- A plate that shows a notice on a mesh gate, read from the aisle.
- The gate's mesh is of 3 mm wires, in two layers 6 mm thick together. Its openings are 20 mm wide and 105 mm high, and repeat every 23 mm across and 108 mm up.
- Fixing parts: M5 screws, spacer sleeves 10 mm in diameter and 6 mm long that pass through the openings, and 45 mm washers behind the mesh.
- The notice needs a clear field of 190 x 90 mm.
- People brush past it and wipe it clean. The gate is swung by hand.
- Indoors, in rubber dust.
- Quantity: 4 a year.

The plate carries only itself, so it needs to be flat, coloured through and easy to wipe. I choose 3 mm red acrylic, laser-cut. The beam leaves a smooth edge, and four pieces a year need no tool.

The mesh decides the fixing. Two 5.5 mm holes, one above the other and 108 mm apart, match one repeat of the mesh, so both sleeves can rest on the cross wire at the foot of an opening. The sleeves pass between the wires and take the clamping force, and the plate is not bent against the mesh. They are as long as the mesh is thick, so the screws do not grip the mesh: fitted in the middle of the openings, the sign would slide down by up to (105 - 10) / 2 = 47.5 mm. Sideways it can still shift 5 mm either way from the middle, which does the notice no harm.

The plate is 215 x 125 mm. The field between the screw heads is about 99 mm high and the full 215 mm wide, more than the notice needs. Nearly 6 mm of acrylic remains between each hole and the edge, so it does not crack out when the screw is tightened. The corners have a 12 mm radius, because people pass close by.

The model, in CadQuery:

```python
"""Gate sign."""

import cadquery as cq

CLEAR = {5: 5.5, 6: 6.6, 8: 9, 10: 11, 12: 13.5, 16: 17.5, 20: 22}  # ISO 273 medium
GATE_SIGN = (215, 125, 3)
GATE_SIGN_SCREWS = 108


def pair(distance):
    return [(0, -distance / 2), (0, distance / 2)]


def flat_plate(size, *holes, corner=5):
    """A plate on z = 0; each set of holes is (diameter, places)."""
    plate = (
        cq.Workplane("XY")
        .box(*size, centered=(True, True, False))
        .edges("|Z")
        .fillet(corner)
    )
    for d, places in holes:
        plate = plate.cut(
            cq.Workplane("XY").pushPoints(places).circle(d / 2).extrude(size[2])
        )
    return plate


result = flat_plate(GATE_SIGN, (CLEAR[5], pair(GATE_SIGN_SCREWS)), corner=12)
```
